This plate closes the lower end of a vacuum interrupter, where the moving contact's stem passes out through a bellows. Heights count from its inner face, on the vacuum side.

- Joined to it vacuum-tight, in a furnace: a thin Kovar ring of 109 mm bore and 112 mm outside, whose end lies 2 mm below the datum and which the plate must centre; a bellows, 50 to 68 mm in diameter, on the inner face; round that, a shield with a 72 mm hole.
- On the outer side it carries the stem's guide. This has a 47.8 mm spigot that passes through the plate into the bellows, and a flange 14 mm thick, held by three M5 x 20 screws on a radius of 41 mm.
- The screws lie opposite the vacuum and must not open a leak.
- The stem carries 1250 A at 50 Hz through the middle.
- Air at 0.1 MPa outside; 10,000 operations.
- 900 a year.

Three screws must hold the guide without piercing the vacuum wall, and they set the thickness. A 20 mm screw reaches 20 - 14 = 6 mm into the plate. The tapped holes are 9 mm deep, which leaves room for the tap's lead, and 3 mm of solid metal remain behind them. That makes 12 mm.

Air pressure asks for far less: on the ring outside the bellows it is π/4 x (112² - 68²) x 0.1 = 620 N.

The rim is 112 mm across, like the ring that stands on it. A step 2 mm high and 108.1 mm in diameter centres that ring, with 0.45 mm all round when cold. The furnace takes up most of that: by 800 °C the steel step grows by 1.6 mm and the ring's Kovar bore by only 0.9 mm, which leaves 0.1 mm all round at that heat. A step of 108.8 mm, with 0.1 mm all round when cold, would become 0.5 mm too big and stretch the ring. The 48 mm bore takes the guide's spigot and stays inside the bellows' 50 mm, so the bellows has a full seat.

The material is 304L stainless steel. It isn't magnetic, so the alternating current in the stem heats it little. The plate is turned from a disc cut out of rolled plate, tapped, and cleaned for the vacuum. A slice of bar won't do: its inclusions run lengthwise, straight through the 3 mm behind the screws, and could leak.

The model, in OpenSCAD:

```openscad
// Bottom end plate.

$fn = 192;

SEAL_RING_D = 112;
SEAL_RING_T = 1.5;
SEAL_RING_SEAT = 2;
BOTTOM_END_T = 12;
BOTTOM_END_BORE = 48;
GUIDE_SCREWS = [for (k = [0:2]) polar(41, 90 + k * 120)];

thickness = BOTTOM_END_T;
hole = BOTTOM_END_BORE;
screws = GUIDE_SCREWS;
edge_chamfer = 1;
step_play = 0.45;  // all round when cold; 0.1 is left in the furnace
eps = 0.01;

function polar(radius, angle) = [radius * cos(angle), radius * sin(angle)];

module plate_body() {
    outer_r = SEAL_RING_D / 2;
    seat_r = outer_r - SEAL_RING_T - step_play;

    rotate_extrude()
        polygon([
            [hole / 2, -thickness],
            [outer_r - edge_chamfer, -thickness],
            [outer_r, -thickness + edge_chamfer],
            [outer_r, -SEAL_RING_SEAT],
            [seat_r, -SEAL_RING_SEAT],
            [seat_r, 0],
            [hole / 2, 0]
        ]);
}

difference() {
    plate_body();
    for (p = screws)
        translate([p[0], p[1], -thickness - eps])
            cylinder(d = 5, h = thickness - 3 + eps);
}
```
